This part carries the erecting prisms of a small rifle-mounted telescope and tilts to centre the view. The prism pair is 13 mm wide, 22.8 mm high and 15.8 mm long, with bevelled corners. Distances run along the axis from the tilt centre. The housing offers a greased cone of 25 degrees half angle, opening rearward into a 31.46 mm bore, to seat a 31.4 mm ball. Ahead of the cone the bore is 27.8 mm, and 24 mm beyond 16 mm in front. A wave washer (24.7 to 29.6 mm) presses forward with 28 N at 6.5 mm behind. A ring with a 25 × 0.5 thread retains the prisms and seats 2.5 mm behind. Two adjusting screws at right angles bear 10 mm off the axis, 19.9 mm in front, and move 0.5 mm each way. Opposite both, a 5.2 mm spring pushes with 33 N from 8.6 mm off the axis. The space is filled with dry nitrogen. 1,500 a year.

The cell must tilt 0.5/19.9, or 1.4 degrees, on each axis without touching the housing. I turn it from 6061-T6 and mill the pocket, then anodise it black.

- The rear is a zone of the 31.4 mm ball. Ahead of it the body is 26.4 mm, leaving 0.7 mm all round in the 27.8 mm bore. The nose is 21.5 mm.
- The pocket is 13.2 × 23.0 mm, which leaves 0.1 mm of adhesive on each side. Its R3 corners suit a cutter, pass the bevelled glass and keep about 1 mm of wall.
- The prisms sit on a shoulder around a 12.4 mm opening.
- Flats on the nose meet the screws 10 mm off the axis. With the spring they are all that resists roll.
- A 6.2 mm seat holds the spring's end.
- A 1.5 mm vent lets nitrogen into the pocket.

The model, in CadQuery:

```python
"""Prism cell."""

from math import cos, radians, sin, sqrt
import cadquery as cq

PRISM = 13
PRISM_HALF = 11.4
TURRET_X = 26.1
BALL_X = 46
BALL_D = 31.4
CELL_D, CELL_FRONT, CELL_END, NOSE_D, NOSE_END, NOSE_FLAT, NOSE_BORE = 26.4, -15.2, 6.5, 21.5, -25, 10, 15.5
FLAT_END, PRISM_SEAT, PRISM_CORNER, BOND_LINE = -16, -13.5, 3, 0.1
VENT_D, CELL_VENT_Z = 1.5, -11  # the vent lets the nitrogen into the pocket
CELL_RELIEF_D, CELL_RELIEF_LO, CELL_RELIEF_HI = 25.2, 2.5, 3.7
CELL_THREAD_D = 25
CELL_OUT = [(NOSE_D - 0.6, NOSE_END), (NOSE_D, NOSE_END + 0.3), (NOSE_D, CELL_FRONT), (CELL_D - 1.2, CELL_FRONT), (CELL_D, CELL_FRONT + 0.6),
            (CELL_D, -sqrt(BALL_D**2 - CELL_D**2) / 2)]
CELL_IN = [(NOSE_BORE, NOSE_END), (NOSE_BORE, PRISM_SEAT - 1.5), (PRISM - 0.6, PRISM_SEAT - 1.5), (PRISM - 0.6, CELL_RELIEF_LO),
           (CELL_RELIEF_D, CELL_RELIEF_LO), (CELL_RELIEF_D, CELL_RELIEF_HI), (CELL_THREAD_D, CELL_RELIEF_HI), (CELL_THREAD_D, CELL_END)]
BIAS_ANGLE = 225
BIAS_SEAT = 8.6
BIAS_SEAT_D = 6.2


def radial(angle, distance, z=0):
    """The plane that looks outward at an angle about z; its x runs along z."""
    out = cq.Vector(cos(radians(angle)), sin(radians(angle)), 0)
    return cq.Plane(origin=out * distance + cq.Vector(0, 0, z), xDir=(0, 0, 1), normal=out)


def prism_pocket():
    return (
        cq.Workplane("XY", origin=(0, 0, PRISM_SEAT))
        .rect(PRISM + 2 * BOND_LINE, 2 * (PRISM_HALF + BOND_LINE))
        .extrude(CELL_RELIEF_LO - PRISM_SEAT)
        .edges("|Z")
        .fillet(PRISM_CORNER)
    )


cell = (
    cq.Workplane("XZ")
    .polyline([(d / 2, z) for d, z in CELL_OUT])
    .threePointArc((BALL_D / 2, 0), (sqrt(BALL_D**2 - 4 * CELL_END**2) / 2, CELL_END))
    .polyline([(d / 2, z) for d, z in reversed(CELL_IN)], includeCurrent=True)
    .close()
    .revolve(360, (0, 0), (0, 1))
)
cell = cell.cut(prism_pocket())
for angle in (0, 90):  # flats for the adjusting screws
    cell = cell.cut(cq.Workplane(radial(angle, NOSE_FLAT, FLAT_END)).center(-6, 0).rect(12, 12).extrude(2))
cell = cell.cut(cq.Workplane(radial(BIAS_ANGLE, BIAS_SEAT, TURRET_X - BALL_X)).circle(BIAS_SEAT_D / 2).extrude(3))
cell = cell.cut(cq.Workplane(radial(270, CELL_D / 2, CELL_VENT_Z)).circle(VENT_D / 2).extrude(-3))

result = cell
```
